- A Scotch yoke slides on two round rods in a cold head, and nothing else stops it from twisting about them. This part, between crank and yoke, has to, at every crank angle.
- Datum: the crank's end face and axis.
- Crank: 38 mm across, with a 12 mm centre bore that is open for 4 mm. Its pin starts with a shoulder 11 mm thick and 5 mm long, 12.5 mm off the axis; a 19 mm roller follows.
- Yoke: its flat face moves 2 mm in front of the crank's face. It is 52 mm wide and 31 mm high, with a slot of 45 × 19 mm, and travels 12.5 mm up and down from the axis.
- The room round the crank is 50 mm across.
- 72 rpm for 10,000 hours in dry helium, without oil.
- 400 a year.

To stop the twist, something must stand close to the yoke on both sides of its rods. I cover the crank's face with a disc 44 mm across and 1.7 mm thick, which leaves 0.3 mm to the yoke.

The worst moment is mid-stroke, when the yoke's solid bars start 9.5 mm above and below the axis. There the disc still reaches at least √(22² − 9.5²) = 19.8 mm to each side, so the yoke can twist by at most 0.3 / 19.8, about 0.9°. The crank's own 38 mm face would reach just 16.4 mm. In the 50 mm room the disc has 3 mm to spare all round.

It rubs without oil, so it is turned from bearing-grade filled PEEK.

An 11.9 mm hub, 3 mm long, centres it in the crank's bore, and an 8 mm hole runs through. An 11.2 mm hole fits over the pin's shoulder, so the disc turns with the crank. The roller then keeps it from coming off, without screws.

CAD program (CadQuery, mm):

```python
"""Yoke washer. Covers the crank's face. At every angle it lies before the yoke on both sides of the rods, and so keeps it from turning."""

import cadquery as cq

SHAFT_D = 12
STROKE = 25
THROW = STROKE / 2
PIN_SHOULDER = 11
YOKE_WASHER_D, YOKE_WASHER_BORE, YOKE_WASHER_T, YOKE_WASHER_HUB = 44, 8, 1.7, 3

hub = (
    cq.Workplane("XY")
    .circle((SHAFT_D - 0.1) / 2)
    .circle(YOKE_WASHER_BORE / 2)
    .extrude(-YOKE_WASHER_HUB)
)

washer = (
    cq.Workplane("XY")
    .circle(YOKE_WASHER_D / 2)
    .circle(YOKE_WASHER_BORE / 2)
    .pushPoints([(-THROW, 0)])
    .circle((PIN_SHOULDER + 0.2) / 2)
    .extrude(YOKE_WASHER_T)
    .union(hub)
)

result = washer
```
